This is the upright that holds a swinging glass column on a wheeled base. Datum: the foot, at its rear edge. The foot stands on a flat 80 mm deep from front to back. A round sleeve, 32.9 mm outside and 85 mm long, crosses the post from front to back, with its axis 540 mm above the foot; it shows 1 mm behind and 4 mm in front. On top come a 3 mm closing plate and a lock block whose underside is 584 mm above the foot.

The column weighs 40 kg full and hangs 210 mm ahead of the post's centre, which makes 82 N m. Somebody may also shove it sideways with 100 N, 800 mm above the foot. The column must stay plumb to within 1 mm per metre. Buffers get spilled on it. We build 100 stands a year.

Stiffness decides this piece, because a leaning post tilts the column. I use 316L box section, 40 mm wide and 80 mm deep with a 3 mm wall, the deep side in line with the overhang. Under 82 N m it leans 82,000 × 540/(193,000 × 558,000) = 0.0004, or 0.4 mm per metre. The stress at the foot is 6 MPa from the column and 9 MPa from the sideways shove.

The 80 mm depth fills the flat it stands on. The 40 mm width comes from the sleeve: a 33 mm hole leaves 3.5 mm at each side of the face and just misses the side walls, so only the front and back walls are cut.

It is sawn to 581 mm, which leaves room for the closing plate under the lock block. Both walls are bored in one pass, so the two holes line up.

CAD program (CadQuery, mm):

```python
"""Post. The origin is the middle of the foot, z up; the brief's datum, the rear edge, is at y = 40."""

import cadquery as cq

WALL = 3
CORNER_R = 3
BASE_Z = 130
BASE_H = 75
POST_W, POST_D, POST_TOP = 40, 80, 786
BASE_TOP = BASE_Z + BASE_H
PIVOT_Z = 745
SLEEVE_D = 33


def box_section(w, h, length):
    return (
        cq.Workplane("XY")
        .rect(w, h)
        .extrude(length)
        .edges("|Z")
        .fillet(CORNER_R)
        .faces(">Z")
        .workplane()
        .rect(w - 2 * WALL, h - 2 * WALL)
        .cutThruAll()
    )


sleeve_hole = (
    cq.Workplane("XZ", origin=(0, 0, PIVOT_Z - BASE_TOP))
    .circle(SLEEVE_D / 2)
    .extrude(POST_D, both=True)
)

result = box_section(POST_W, POST_D, POST_TOP - BASE_TOP).cut(sleeve_hole)
```
